A gripper's motor turns this part, and this part pulls the rod that closes the jaws. It runs greased in a dry barrel of 22 mm bore.

Datum is the motor-side face of its only bearing, 8 x 24 x 8 mm, whose inner ring must locate it both ways without play. Ahead of the bearing the barrel gives way to an 18.5 mm bore.

The motor's coupling ends in a flat tang, 4 mm thick and 11.5 mm wide. The tang's shoulder is 43 mm behind the datum and its tip 36 mm behind. It must pass torque only, with 1 mm of float each way.

The rod is stainless steel with an M6 x 1 thread, 15 mm deep. Its end moves between 15.5 mm (jaws shut) and 21.4 mm (open) ahead of the datum. Pull reaches 840 N at 0.45 N·m. We need 20 a year.

Stainless on stainless would gall under 840 N, so against this rod I turn the screw from phosphor bronze.

A 12 mm hub runs from the coupling to the bearing and ends in a shoulder at the datum. The 8 mm journal is 7.5 mm long, half a millimetre shorter than the bearing, so that a washer and thin nut on the M6 thread clamp the inner ring and not the journal.

The same thread carries on to 28 mm ahead of the datum. In the rod it has 6.6 mm of engagement with the jaws open and 12.5 mm with them shut, where they grip.

The weakest place is the 4.6 mm relief behind the thread: 840 N on 16.6 mm² is 51 MPa, and the torque adds 24 MPa of shear. The relief also lies within the nut's grip, so the nut is tightened to 1 N·m only, with thread lock: that pulls with some 830 N, or 50 MPa more. Together they come to about 110 MPa, which drawn phosphor bronze carries.

The hub's free end has a slot 4.1 mm wide and 7 mm deep. It starts 1 mm from the coupling's shoulder and ends 1 mm past the tang's tip, so the motor's shaft gets no thrust.

The part in build123d (millimetres):

```python
"""Lead screw. z runs along its axis towards the rod; the datum, the bearing's motor-side face, lies at z = 92."""

from collections import namedtuple
from build123d import *

EDGE = 0.5  # lead-in on turned edges
Groove = namedtuple("Groove", "z width root")


def stepped(start, *steps, edge=EDGE, bore=False, sharp=None):
    """A turned contour as (diameter, z) points, with its outer edges broken, except at z = sharp.
    A step (d, z) runs straight to z; a step (d, z, d_end) is a cone; a step of diameter 0 is solid metal in a bore."""
    way, points, z = -1 if bore else 1, [], start
    for k, (d, end, *cone) in enumerate(steps):
        last = cone[0] if cone else d
        lower = k == 0 or way * (d - (steps[k - 1][2:] or steps[k - 1])[0]) > 2 * edge
        upper = end != sharp and (k == len(steps) - 1 or way * (last - steps[k + 1][0]) > 2 * edge)
        points += [(d - way * 2 * edge, z), (d, z + edge)] if lower and d and not cone else [(d, z)]
        points += [(last, end - edge), (last - way * 2 * edge, end)] if upper and d and not cone else [(last, end)]
        z = end
    return [p for k, p in enumerate(points) if k == 0 or p != points[k - 1]]


def half_section(contour):
    """The face between a contour and the axis, to be revolved."""
    points = [p for p in contour if p[0]]
    with BuildSketch(Plane.XZ) as section:
        Polygon((0, points[0][1]), *[(d / 2, z) for d, z in points], (0, points[-1][1]), align=None)
    return section.sketch


def groove_sections(grooves, mouth):
    """Grooves that open towards the diameter mouth, to be revolved."""
    with BuildSketch(Plane.XZ) as sections:
        for groove in grooves:
            with Locations((min(groove.root, mouth) / 2, groove.z)):
                Rectangle(abs(mouth - groove.root) / 2, groove.width, align=Align.MIN)
    return sections.sketch


GRIP_BEARING = (8, 24, 8)
GRIP_BEARING_AT = 92
HEAD_FROM = GRIP_BEARING_AT + GRIP_BEARING[2]
DOG_SHOULDER = 49
DOG_END = 56
DOG_TANG = 4
DOG_FLOAT = 1
SCREW_HUB, SCREW_FROM, SCREW_END, SCREW_SLOT = 12, DOG_SHOULDER + DOG_FLOAT, 120, (DOG_TANG + 0.1, DOG_END - DOG_SHOULDER)  # slot: width and depth
SCREW_OUT = stepped(SCREW_FROM, (SCREW_HUB, GRIP_BEARING_AT), (GRIP_BEARING[0], HEAD_FROM - 0.5), (6, SCREW_END), edge=0.3)
SCREW_RELIEF = Groove(HEAD_FROM - 0.5, 2, 4.6)


def across_gripper(width, z):
    """A strip of that width, which runs out past the lead screw on both sides."""
    with BuildSketch(Plane.XY.offset(z)) as strip:
        SlotOverall(SCREW_HUB + 2 * width, width)
    return strip.sketch


with BuildPart() as screw:
    revolve(half_section(SCREW_OUT), Axis.Z)
    revolve(groove_sections([SCREW_RELIEF], GRIP_BEARING[0]), Axis.Z, mode=Mode.SUBTRACT)
    extrude(across_gripper(SCREW_SLOT[0], SCREW_FROM), amount=SCREW_SLOT[1], mode=Mode.SUBTRACT)

result = screw.part
```
